A threaded seat on a radiator's header pipe, for a plug that is opened now and then to vent or drain oil.

- Pipe: 88.9 mm outside, 3 mm wall, with a 24 mm hole. The socket is welded on over the hole, and nothing may stand into the pipe.
- Plug: G 1/2 thread. Under its head comes a gland 27 mm across and 2.5 mm long, then a plain neck 20.96 mm across and 3.5 mm long, then a 3 mm relief, then 14.5 mm of thread.
- Seal: PTFE washer 21.2 × 27 × 3 mm, pressed to 2.8 mm. It creeps if it has room, so it must be enclosed. Allow about 1.3 mm for retightening.
- At least six turns of thread engaged.
- 2 bar, oil at 105 °C, outdoors.
- 12,000 a year.

PTFE flows under steady load, so the seat is shaped round the washer. A recess 27.3 mm across and 4 mm deep holds its outside and floor. The plug's gland closes the top and the neck closes the bore.

Below the recess a 21.3 mm throat runs 2 mm deep, so the neck can follow when the plug is tightened by another 1.3 mm. Then come 14 mm of G 1/2 thread, of which about 12 mm engages: 12 / 1.814 = 6.6 turns.

I turn it from 36 mm S235 bar, which welds readily, with recess and thread cut in one chucking so that they run true. The foot is then milled to a saddle of 89.1 mm diameter. It sits on the outside of the pipe, so the bore stays clear. The wall beside the thread is 7.5 mm, which keeps the weld bead away from it.

The part in CadQuery (millimetres):

```python
"""Socket."""

import cadquery as cq

TUBE_D = 88.9
SEAT_D = TUBE_D + 0.2  # saddles that lie on the tube
THREAD_D = 20.955
SOCKET_D, SOCKET_H = 36, 20
SOCKET_FOOT = 4
RECESS_D, RECESS = 27.3, 4  # with the plug's gland and neck it shuts the PTFE in on all four sides
THROAT_D, THROAT_L = 21.3, 2  # room for the neck as the plug is retightened

seat = (
    cq.Workplane("YZ")
    .center(0, -TUBE_D / 2)
    .circle(SEAT_D / 2)
    .extrude(SOCKET_D, both=True)
)

result = (
    cq.Workplane("XY", origin=(0, 0, -SOCKET_FOOT))
    .circle(SOCKET_D / 2)
    .extrude(SOCKET_FOOT + SOCKET_H)
    .faces(">Z")
    .edges()
    .chamfer(1)
    .faces(">Z")
    .workplane()
    .cboreHole(THREAD_D, RECESS_D, RECESS)
    .faces(">Z")
    .workplane()
    .hole(THROAT_D, RECESS + THROAT_L)
    .cut(seat)
)
```
